Seven turning discs guard the core of a small lock. This one sits at both ends of the stack and also turns the core. Angles run anticlockwise from +x, seen from the key's side.

- Turns in a 12.1 mm bore. The seven discs and seven 0.4 mm spring spacers share 9.8 mm of height.
- The bore's wall is open from 212.5 to 327.5 degrees, out to a radius of 7.5 mm.
- The key, 6 x 2.5 mm, enters with its width along x and turns clockwise. The disc follows at once for 90 degrees, then must drive the core by the end of that opening.
- A 2.5 mm needle at 90 degrees, its axis 7.3 mm out, must then be able to sink 1.25 mm. Before that, the rim holds it out.
- A forced key can put 1 N m on one disc.
- Greased; two or more per lock, depending on its code, so over 200,000 a year.

The height leaves 1 mm for each disc, and a flat part in these numbers should be blanked. Brass C260 punches cleanly, doesn't rust and slides well on steel. Tumbling takes off the burr.

The disc is 12 mm across. A tab 25 degrees wide reaches out to 7.3 mm and sits at 302.5 to 327.5 degrees at rest. By its flanks, that leaves exactly 90 degrees until it meets the far end of the opening and takes the core along. The rim has only 0.05 mm of play in the bore, so root radii of 0.3 mm, like those of the other corners, would strike the opening's corners about 1.2 degrees early at each end, and the needle would stay about 0.08 mm high. The tab's two root radii are therefore 0.1 mm. They still strike about 0.1 degrees early, which leaves the notch about 0.013 mm off the needle's middle; the notch has 0.05 mm of play on each side, so the needle sinks fully. At 1 N m the tab carries about 150 N; its root is about 2.6 mm wide, so the shear is near 58 MPa.

The notch for the needle lies at 180 degrees and comes under it after the quarter turn. Its 45 degree flanks push the needle out again on the way back. The keyhole is 6.7 x 2.7 mm, with a round middle, and leaves about 1.4 mm of brass behind the notch, more than the thickness, as the punch needs.

The part in CadQuery (millimetres):

```python
"""Code disc A."""

from math import acos, atan2, cos, hypot, radians, sin, tan
import cadquery as cq

DRAFT = 0.6
CODE_STEP = 20
KEY_TURN = 90
DISC_D = 12
DISC_T = 1
TAB_R = 7.3
TAB_ANGLE = 25
WINDOW = KEY_TURN + TAB_ANGLE
WINDOW_START = 270 - WINDOW / 2
SIDEBAR_D = 2.5
SIDEBAR_Y = 7.3
SIDEBAR_DROP = 1.25
BLADE_W = 6
BLADE_T = 2.5


def lean(height, angle=DRAFT):
    return height * tan(radians(angle))


def polar(radius, angle):
    return radius * cos(radians(angle)), radius * sin(radians(angle))


def vee(y, way, play=0, flank=45):
    """A seat for the sidebar at y, with flanks that cam it out; it deepens along way."""
    r = SIDEBAR_D / 2 + play
    flat = lean(r, flank / 2) + 0.05
    mouth = flat + lean(2, 90 - flank)
    points = [(way * x, y + way * d) for x, d in ((flat, r), (-flat, r), (-mouth, r - 2), (mouth, r - 2))]
    return cq.Workplane("XY").polyline(points).close().extrude(DISC_T)


def keyhole():
    end_r = BLADE_W / 2 + 0.35
    half_t = BLADE_T / 2 + 0.1
    corner_r = 0.3
    # the round ends of the slot cut off most of each corner's rounding
    cx, cy = end_r - corner_r, half_t - corner_r
    reach = hypot(cx, cy)
    angle = atan2(cy, cx) + acos((end_r**2 + reach**2 - corner_r**2) / (2 * end_r * reach))
    px, py = end_r * cos(angle), end_r * sin(angle)
    blade = (
        cq.Workplane("XY")
        .moveTo(-cx, half_t)
        .lineTo(cx, half_t)
        .radiusArc((px, py), corner_r)
        .radiusArc((px, -py), end_r)
        .radiusArc((cx, -half_t), corner_r)
        .lineTo(-cx, -half_t)
        .radiusArc((-px, -py), corner_r)
        .radiusArc((-px, py), end_r)
        .radiusArc((-cx, half_t), corner_r)
        .close()
        .extrude(DISC_T)
    )
    return blade.union(cq.Workplane("XY").circle(BLADE_T / 2 + 0.3).extrude(DISC_T))


def disc_turn(cut):
    return KEY_TURN - cut * CODE_STEP


cut = 0

# its notch meets the sidebar after the turn that its cut of the key gives it
tab_start = WINDOW_START + KEY_TURN
tab_mid = tab_start + TAB_ANGLE / 2
tab_end = tab_start + TAB_ANGLE
notch = vee(SIDEBAR_Y - SIDEBAR_DROP, -1).rotate((0, 0, 0), (0, 0, 1), disc_turn(cut))

# the tab's root is rounded less than the rest, or it strikes the corners of the core's opening too early
root_start, root_end = [
    cq.selectors.NearestToPointSelector((*polar(DISC_D / 2, angle), DISC_T / 2)) for angle in (tab_start, tab_end)
]
roots = root_start + root_end

disc = (
    cq.Workplane("XY")
    .moveTo(*polar(DISC_D / 2, tab_start))
    .lineTo(*polar(TAB_R, tab_start))
    .threePointArc(polar(TAB_R, tab_mid), polar(TAB_R, tab_end))
    .lineTo(*polar(DISC_D / 2, tab_end))
    .threePointArc(polar(DISC_D / 2, tab_mid + 180), polar(DISC_D / 2, tab_start))
    .close()
    .extrude(DISC_T)
    .cut(notch)
    .edges(cq.selectors.StringSyntaxSelector("|Z") - roots)
    .fillet(0.3)
    .edges(roots)
    .fillet(0.1)
    .cut(keyhole())
)

result = disc
```
